Wanted: a closure for the crank opening on top of a trailer jack. Owners take it off by hand when the battery is flat, perhaps with wet or gloved fingers.

- The opening is 38 mm in diameter in a 2.5 mm plastic roof. A rim round it, 43 mm across at its base, stands 4 mm up.
- Below, a 30 mm tube on the same axis ends 8 mm under the roof's top face.
- A bull's-eye level on a round base of 48 mm is bonded on top and must lie flat.
- It stays on while towing, sheds rain, and comes off without tools.
- Outdoors, in full sun.
- 30,000 a year, from a simple mould if possible.

A shallow ASA lid, 68 mm across its body and 13 mm high with 2 mm walls, drops over the rim, so rain runs off outside the opening. Twenty rounded ribs round the edge give wet fingers a grip.

Four fingers, each 10 mm wide and 1.6 mm thick, reach down through the opening. Their barbs stand 0.55 mm past its edge. The barb's upper side is a ramp and not a square hook, so a firm pull springs the fingers in and frees the cap. Inside them there is room for the 30 mm tube.

Barbs are undercuts and would normally need moving cores. I open a window in the roof above each one, so the mould's top half can shape it directly and the mould simply opens and closes. The windows end 22.5 mm from the centre, and the 48 mm level base covers and seals them.

The part in CadQuery (millimetres):

```python
"""Cap. z = 0 on the cover. Four fingers snap under the crank hole; the level hides the windows over their barbs."""

import math
import cadquery as cq

WALL = 2.5
CRANK_HOLE = 38
CAP_D, CAP_H, CAP_WALL, CAP_RIBS, RIB_D = 68, 13, 2, 20, 6
FINGERS, FINGER_W, FINGER_T, BARB = 4, 10, 1.6, 0.7
LEVEL_D = 48


def turned(section):
    """A solid of revolution about z from its (radius, z) corners."""
    return cq.Workplane("XZ").polyline(section).close().revolve(360, (0, 0), (0, 1))


FINGER_R, FINGER_END, WINDOW_R = CRANK_HOLE / 2 - 0.15, -8, LEVEL_D / 2 - 1.5


def finger_sectors(section):
    top = FINGER_W / 2
    end = top - (CAP_H - FINGER_END) * math.tan(math.radians(1))
    sector = (
        cq.Workplane("YZ")
        .polyline([(-top, CAP_H), (-end, FINGER_END), (end, FINGER_END), (top, CAP_H)])
        .close()
        .extrude(CAP_D)
        .intersect(turned(section))
        .val()
    )
    return cq.Workplane("XY").polarArray(0, 0, 360, FINGERS).eachpoint(lambda place: sector.moved(place))


roof = CAP_H - CAP_WALL
rib_h = CAP_H - 0.75 * RIB_D
rib_r = RIB_D / 2 - rib_h * math.tan(math.radians(2))

# A drafted rib with a round top
rib = (
    cq.Workplane("XZ")
    .lineTo(RIB_D / 2, 0)
    .lineTo(rib_r, rib_h)
    .threePointArc((rib_r * math.sqrt(0.5), rib_h + rib_r * math.sqrt(0.5)), (0, rib_h + rib_r))
    .close()
    .revolve(360, (0, 0), (0, 1))
    .val()
)
ribs = (
    cq.Workplane("XY")
    .polarArray(CAP_D / 2 - RIB_D / 6, 0, 360, CAP_RIBS)
    .eachpoint(lambda place: rib.moved(place))
)

cap = (
    cq.Workplane("XY")
    .circle(CAP_D / 2)
    .extrude(CAP_H, taper=2)
    .faces(">Z")
    .edges()
    .fillet(1.5 * CAP_WALL)
    .union(ribs)
    .cut(cq.Workplane("XY").circle(CAP_D / 2 - CAP_WALL).extrude(roof, taper=2))
    .cut(finger_sectors([(FINGER_R - 0.3, roof), (WINDOW_R, roof), (WINDOW_R, CAP_H), (FINGER_R - 0.3, CAP_H)]))
    .union(finger_sectors([(FINGER_R - FINGER_T - 0.3, roof), (FINGER_R - FINGER_T, FINGER_END), (FINGER_R - 0.5, FINGER_END),
                           (FINGER_R + BARB, -WALL - 0.9), (FINGER_R, -WALL + 0.1), (FINGER_R - 0.3, roof)]))
)

result = cap
```
